- 3,000 a year, for a small linear stage used indoors.
- The part closes the end away from the motor, holds the bearing for the lead screw's tip and stops the carriage.
- Datum: the host's mounting face, the stage's centre line and the part's inner face. Only the base may touch the host.
- Base: 30 mm wide, with two M3 threads 21 mm apart and two 2 mm dowels 11 mm apart, all at height 3.6 mm. The dowels stand out 3 mm.
- Bearing: 5 × 10 × 4 mm, flange 11.6 × 0.8 mm on the inner side, axis at height 22 mm. The screw's tip reaches 4.5 mm past the inner face.
- Carriage: 30 mm wide, from height 15.5 to 30.5 mm; it lands flat on the inner face with up to 110 N. Payloads may overhang this end at 30.5 mm.

A flat part with a few accurate holes suits milling from 6061-T6 bar. Bearing seat, dowel holes and the screws' clearance holes are cut in one set-up from the inner face, so the bearing's place depends on no second clamping. The counterbores are cut from the outer face in a second set-up.

The plate is 5.5 mm thick. With 110 N at the bearing's height, bending across the screw holes is 110 × 18.4 / (14.4 × 5.5² / 6) = 28 MPa. It runs from 0.3 mm above the mounting face to 29.5 mm, 1 mm under an overhanging payload.

The bearing's flange sits in a recess 13 mm across and 1.3 mm deep, 0.5 mm below the face that the carriage strikes. The 10.02 mm bore leaves room for retaining compound.

Dowel holes are 2.02 mm, a slip fit, and 3.5 mm deep. Counterbores of 3.1 mm sink the M3 heads below the outer face.

The part in FreeCAD (millimetres):

```python
"""End plate. The inner face lies at z = 0."""

import math
import FreeCAD as App
import Part
from FreeCAD import Vector

WIDTH, AXIS_Z = 30, 22
CORNER_R, EDGE, LEAD_IN, BURR = 0.4, 0.2, 0.3, 0.1
BOND_PLAY = 0.02  # room for retaining compound in a round seat
M3_CLEAR = 3.4
M3_CBORE = 5.8
DRILL_POINT = 140
TIE_SPAN, TIE_Z = 21, 3.6  # the screws that hold the plate to the base
DOWEL_D = 2
DOWEL_OUT = 3
DOWEL_SPAN = 11
DOWEL_PLAY = 0.02
DOWEL_DRILL, DOWEL_SPARE, REAM_RUN_OUT = 1.8, 0.5, 0.5
PLATE_T = 5.5
PLATE_SINK = 3.1
PLATE_LIFT = 0.3  # the plate stays clear of the mounting face
END_PLATE_H = 29.5
TIP_BEARING = (5, 10, 4)
TIP_SINK_D = 13
TIP_SINK = 1.3
TIP_CHAMFER = 0.4


def tan(degrees):
    return math.tan(math.radians(degrees))


def pair(span):
    return -span / 2, span / 2


TIE_HOLES = [(x, TIE_Z) for x in pair(TIE_SPAN)]
DOWEL_HOLES = [(x, TIE_Z) for x in pair(DOWEL_SPAN)]


def turned(profile):
    """A solid of revolution about z, through points (radius, z)."""
    points = [Vector(r, 0, z) for r, z in profile]
    face = Part.Face(Part.makePolygon(points + points[:1]))
    return face.revolve(Vector(0, 0, 0), Vector(0, 0, 1), 360)


def dowel_hole(d, depth):
    """The room of a blind reamed hole that goes down from z = 0, with its chamfer and the drill's point."""
    core, drilled = DOWEL_DRILL / 2, depth + REAM_RUN_OUT
    return turned([(0, 0), (d / 2 + LEAD_IN, 0), (d / 2, -LEAD_IN), (d / 2, -depth), (core, -depth), (core, -drilled), (0, -drilled - core / tan(DRILL_POINT / 2))])


def seat(d, depth, lead_in=LEAD_IN):
    """The room of a bore that goes down from z = 0, with its lead-in."""
    return turned([(0, 0), (d / 2 + lead_in, 0), (d / 2, -lead_in), (d / 2, -depth), (0, -depth)])


def from_inner_face(shape, origin):
    """The shape turned over, so that it goes up from the origin."""
    placement = App.Placement(origin, App.Rotation(Vector(1, 0, 0), 180))
    return shape.transformed(placement.toMatrix())


plate = Part.makeBox(WIDTH, END_PLATE_H - PLATE_LIFT, PLATE_T, Vector(-WIDTH / 2, PLATE_LIFT, 0))
plate = plate.makeFillet(CORNER_R, [e for e in plate.Edges if e.BoundBox.ZLength > PLATE_T / 2])
plate = plate.makeChamfer(EDGE, [e for e in plate.Edges if e.BoundBox.ZLength < PLATE_T / 2])

for x, y in TIE_HOLES:
    plate = plate.cut(seat(M3_CBORE, PLATE_SINK, BURR).translated(Vector(x, y, PLATE_T)))
    plate = plate.cut(Part.makeCylinder(M3_CLEAR / 2, PLATE_T + 2, Vector(x, y, -1)))
for x, y in DOWEL_HOLES:
    plate = plate.cut(from_inner_face(dowel_hole(DOWEL_D + DOWEL_PLAY, DOWEL_OUT + DOWEL_SPARE), Vector(x, y, 0)))
plate = plate.cut(from_inner_face(seat(TIP_SINK_D, TIP_SINK, EDGE), Vector(0, AXIS_Z, 0)))
plate = plate.cut(from_inner_face(seat(TIP_BEARING[1] + BOND_PLAY, PLATE_T), Vector(0, AXIS_Z, TIP_SINK)))

rim = Vector(0, AXIS_Z, PLATE_T)
plate = plate.makeChamfer(TIP_CHAMFER, [e for e in plate.Edges if isinstance(e.Curve, Part.Circle) and e.Curve.Center.distanceToPoint(rim) < 0.001])

result = plate
Part.show(result)
```
